- Seats the left side of a robot's elbow shaft in the lower arm's fork. Distances run left from the middle plane.
- Fork prong: bore 95 from 114 to 178, outer face 177 across.
- Shaft: 80 across, with a thread M80x2 from 189 outward and a locknut 105 across.
- The nut's clamping force must reach the inner ring of a taper roller bearing, bore 80, whose face is at 95. The shaft must also be held endwise in the fork.
- The forearm's lip seal, 95 x 125 x 12, lies at 95.5 to 107.5 and needs a running surface.
- The sleeve goes in from outside, past the seal, before the shaft.
- Radial load up to about 65 kN. Dust and splashes.
- 300 a year.

One piece can do all four jobs: fill the gap between shaft and fork, pass on the nut's force, run under the seal and fix the shaft endwise.

The shank is 94.98 mm across and 83 long, from the fork's face to the bearing. With an 80 mm bore its wall is 7.5 mm. In the prong the load gives only 65,000 / (95 x 64) = 11 MPa.

A flange 160 across and 12 thick lies on the fork, held by six M10 screws on a 132 circle. Its outer face comes to 190, 1 mm past the start of the thread, so the nut can tighten fully.

I turn it from hollow 42CrMo4 bar. At about 30 HRC the bar is too soft for a lip that runs in dust, so the inner 20 mm of the shank are induction hardened to 55 HRC; then I grind the shank for the seal and the bore for the shaft, as the heat can warp so thin a wall. The inner end has a cone 2.5 high and 5 long to open the lip; it ends at 100, clear of where the lip runs.

CAD program (build123d, mm):

```python
"""Elbow sleeve. z = 0 is the fork's outer face, 178 left of the middle plane; z runs inward, to the right."""

import math
from collections import namedtuple
from functools import cache
from build123d import *

def polar(r, angle, centre=(0, 0)):
    return centre[0] + r * math.cos(math.radians(angle)), centre[1] + r * math.sin(math.radians(angle))


def bolt_circle(d, count, first=0, centre=(0, 0)):
    return tuple(polar(d / 2, first + 360 * k / count, centre) for k in range(count))


DRAFT = 1.5
STOCK = 4
LEAD_IN = 1
PITCH = {3: 0.5, 4: 0.7, 5: 0.8, 6: 1, 8: 1.25, 10: 1.5, 12: 1.75, 16: 2}
CLEARANCE = {3: 3.4, 4: 4.5, 5: 5.5, 6: 6.6, 8: 9, 10: 11, 12: 13.5, 16: 17.5}
COUNTERBORE = {5: 10, 6: 11, 8: 15, 10: 18, 12: 20, 16: 26}
DRILL_POINT, CUTTER = 118, 20
SNUG = 0.02
RIM_BREAK, RIM_TIP = 1, 1.5  # the chamfer round a faced boss, wide enough for the casting's scatter, and how deep its cutter's point runs
DOWEL_FLOAT = 1  # each way along the slot that takes a reducer's dowel
ELBOW_BEARING = (80, 125, 29)
ELBOW_SEAL = (95, 125, 12)
SEAL_LEAD = (2.5, 5)  # rise and length of the cone that opens a seal's lip, to DIN 3760
ELBOW_HUB = 108
FORK_OUT = 178
Flange = namedtuple("Flange", "d thick holes screw")
ELBOW_FLANGE = Flange(160, 12, bolt_circle(132, 6), 10)


def belt_normal(a, ra, b, rb):
    """The way that the straight run from one round to the next looks."""
    return math.degrees(math.atan2(b[1] - a[1], b[0] - a[0]) - math.acos(max(-1, min(1, round((ra - rb) / math.dist(a, b), 12)))))


def outline(rounds, inset=0.0):
    """The line that a belt takes about the rounds."""
    circles = []
    for k, item in enumerate(rounds):
        if not isinstance(item, tuple):
            (xa, ya, ra), (xb, yb, rb) = rounds[k - 1], rounds[(k + 1) % len(rounds)]
            span = math.dist((xa, ya), (xb, yb))
            turn = math.acos(((ra + item) ** 2 + span ** 2 - (rb + item) ** 2) / (2 * (ra + item) * span))
            item = (*polar(ra + item, math.degrees(math.atan2(yb - ya, xb - xa) - turn), (xa, ya)), -item)
        circles.append((item[:2], item[2] - inset))
    pairs = list(zip(circles, circles[1:] + circles[:1]))
    normals = [belt_normal(*a, *b) for a, b in pairs]
    edges = []
    for k, ((a, ra), (b, rb)) in enumerate(pairs):
        swing = (normals[k] - normals[k - 1]) % 360 - 360 * (ra < 0)
        edges.append(Edge.make_three_point_arc(*(polar(ra, normals[k - 1] + swing * share, a) for share in (0, 0.5, 1))))
        if math.dist(start := polar(ra, normals[k], a), end := polar(rb, normals[k], b)) > 1e-3:
            edges.append(Edge.make_line(start, end))
    return Wire(edges)


def slab(rounds, z0, z1, edge=0, on=Plane.XY, draft=DRAFT, inset=0.0):
    """A drafted plate, widest at z0, its far edge rounded."""
    wires = [on.offset(z) * outline(rounds, inset + abs(z - z0) * math.tan(math.radians(draft))) for z in (z0, z1)]
    plate = Solid.make_loft(wires, ruled=True)
    far = plate.faces().filter_by(on).sort_by(Axis(on.origin, on.z_dir * (z1 - z0)))[-1]
    return plate.fillet(edge, far.edges()) if edge else plate


def revolved(points, on=Plane.XY):
    with BuildPart() as ring:
        with BuildSketch(Plane.XZ):
            Polygon(*(p for k, p in enumerate(points) if math.dist(p, points[k - 1]) > 1e-6), align=None)
        revolve(axis=Axis.Z)
    return ring.part if on is Plane.XY else on * ring.part


def facing(at, z, way=1, on=Plane.XY):
    """The plane of a face at height z that looks up (1) or down (-1)."""
    return Plane(on.from_local_coords((*at, z)), x_dir=on.x_dir, z_dir=on.z_dir * way)


Faced = namedtuple("Faced", "name on d inner rim", defaults=[0, 0])  # rim: the diameter of the cast boss, whose edge is chamfered
Flat = namedtuple("Flat", "name on wide high")
Broken = namedtuple("Broken", "name on long")  # a chamfer on the edge along the plane's y, with the metal toward -x
Notched = namedtuple("Notched", "name on wide long")  # a flat that a cutter's side makes, reaching in from the plane's +x
Bored = namedtuple("Bored", "name on d depth cored top lead", defaults=[0, 0, LEAD_IN])
Slotted = namedtuple("Slotted", "name on d depth")  # for a dowel of that diameter, along the plane's x
Drilled = namedtuple("Drilled", "name on points d depth mouth", defaults=[0])
Sunk = namedtuple("Sunk", "name on points d depth mouth", defaults=[0])
Reamed = namedtuple("Reamed", "name on points d depth mouth", defaults=[0])
Tapped = namedtuple("Tapped", "name on points d depth fine mouth", defaults=[0, 0])


def pilot(holes):
    """Diameter and full depth of the drill that a hole starts with."""
    if isinstance(holes, Tapped):
        pitch = holes.fine or PITCH[holes.d]
        return round(holes.d - pitch + 0.01, 1), holes.depth + math.ceil(3 * pitch)
    return (holes.d - 0.15, holes.depth) if isinstance(holes, Reamed) else (holes.d, holes.depth)


def drill_tip(d):
    return d / 2 / math.tan(math.radians(DRILL_POINT / 2))


def flat_bottomed(holes):
    return isinstance(holes, Sunk) or pilot(holes)[0] > 25


def slot_outline(slot):
    return [(way * DOWEL_FLOAT, 0, (slot.d + SNUG) / 2) for way in (-1, 1)]


def chips(feature):
    """What a feature takes out of the piece."""
    if isinstance(feature, Flat):
        return [feature.on * Solid.make_box(feature.wide, feature.high, STOCK + 1, Plane((-feature.wide / 2, -feature.high / 2, 0)))]
    if isinstance(feature, Broken):
        wedge = Wire.make_polygon([(x - RIM_BREAK, -feature.long / 2, z) for x, z in ((-1, 1), (RIM_TIP, -RIM_TIP), (2 * RIM_TIP + 1, 1))])
        return [feature.on * Solid.extrude(Face(wedge), (0, feature.long, 0))]
    if isinstance(feature, Notched):
        return [feature.on * slab([(way * feature.long / 2, CUTTER / 2, CUTTER / 2) for way in (-1, 1)], -feature.wide / 2, feature.wide, on=Plane.YZ, draft=0)]
    if isinstance(feature, Slotted):
        return [feature.on * Solid.extrude(Pos(0, 0, 1) * Face(outline(slot_outline(feature))), (0, 0, -1 - feature.depth))]
    r = feature.d / 2
    if isinstance(feature, Faced):
        broken = [(feature.rim / 2 - RIM_BREAK + k * RIM_TIP, -deep) for k, deep in enumerate((0, RIM_TIP, 0)) if feature.rim]
        return [revolved([(feature.inner / 2, 0), *broken, (r, 0), (r, STOCK + 1), (feature.inner / 2, STOCK + 1)], feature.on)]
    if isinstance(feature, Bored):
        return [revolved([(0, 0.5 - feature.top), (r + feature.lead + 0.5, 0.5 - feature.top), (r, -feature.top - feature.lead), (r, -feature.depth), (0, -feature.depth)], feature.on)]
    d, deep = pilot(feature)
    point = [(0, -deep)] if flat_bottomed(feature) else [(web, -deep - drill_tip(d - 0.1)) for web in (0.05, 0)]
    mouth = [(r + feature.mouth + 1, 1), (r, -feature.mouth)] if feature.mouth else [(r, 1)]
    hole = revolved([(0, 1), *mouth, (r, -feature.depth), (d / 2, -feature.depth), (d / 2, -deep), *point])
    return [feature.on * (Pos(at) * hole) for at in feature.points]


Turned = namedtuple("Turned", "start outside inside edge threads holes roots leads", defaults=[(), 0.5, (), (), {}, ()])


def contour(start, steps, edge, way, leads=()):
    """The (radius, z) corners of an outside (1) or inside (-1) row of steps, each standing edge chamfered."""
    points = []
    for k, (d, end) in enumerate(steps):
        for z, other, along in ((steps[k - 1][1] if k else start, k - 1, 1), (end, k + 1, -1)):
            rise = way * (d - steps[other][0]) / 2 if 0 <= other < len(steps) else math.inf
            c, long = SEAL_LEAD if z in leads else [min(edge, rise)] * 2
            points += [(d / 2 - way * c, z), (d / 2, z + along * long)][::along] if rise > 0.1 and d else [(d / 2, z)]
    return [p for k, p in enumerate(points) if not k or math.dist(p, points[k - 1]) > 1e-6]


def turned(sizes):
    inside = contour(sizes.start, sizes.inside, sizes.edge, -1) or [(0, sizes.start), (0, sizes.outside[-1][1])]
    with BuildPart() as piece:
        with BuildSketch(Plane.XZ) as half:
            Polygon(*contour(sizes.start, sizes.outside, sizes.edge, 1, sizes.leads), *inside[::-1], align=None)
            for (d, z), (next_d, _) in zip(sizes.outside, sizes.outside[1:]):
                if z in sizes.roots:
                    fillet(half.vertices().sort_by_distance((min(d, next_d) / 2, z, 0))[0], sizes.roots[z])
        revolve(axis=Axis.Z)
        for holes in sizes.holes:
            add(chips(holes), mode=Mode.SUBTRACT)
    return piece.part


def screw_holes(on, points, d, through, sunk=0, mouth=0):
    return [Drilled("screw holes", on, points, CLEARANCE[d], through + 1)] + [Sunk("counterbores", on, points, COUNTERBORE[d], sunk, mouth)] * bool(sunk)


ELBOW_SEAT = ELBOW_SEAL[2] + 1 + ELBOW_BEARING[2]
ELBOW_RING = ELBOW_HUB - ELBOW_SEAT + ELBOW_BEARING[2]


def flange_holes(flange, z, way=1):
    return screw_holes(facing((0, 0), z, way), flange.holes, flange.screw, flange.thick)


ELBOW_SLEEVE = Turned(-ELBOW_FLANGE.thick, [(ELBOW_FLANGE.d, 0), (ELBOW_SEAL[0] - SNUG, FORK_OUT - ELBOW_RING)], [(ELBOW_BEARING[0], FORK_OUT - ELBOW_RING)], 1, (), flange_holes(ELBOW_FLANGE, -ELBOW_FLANGE.thick, -1),
                      leads=(FORK_OUT - ELBOW_RING,))


@cache
def make_elbow_sleeve():
    return turned(ELBOW_SLEEVE)


result = make_elbow_sleeve()
```
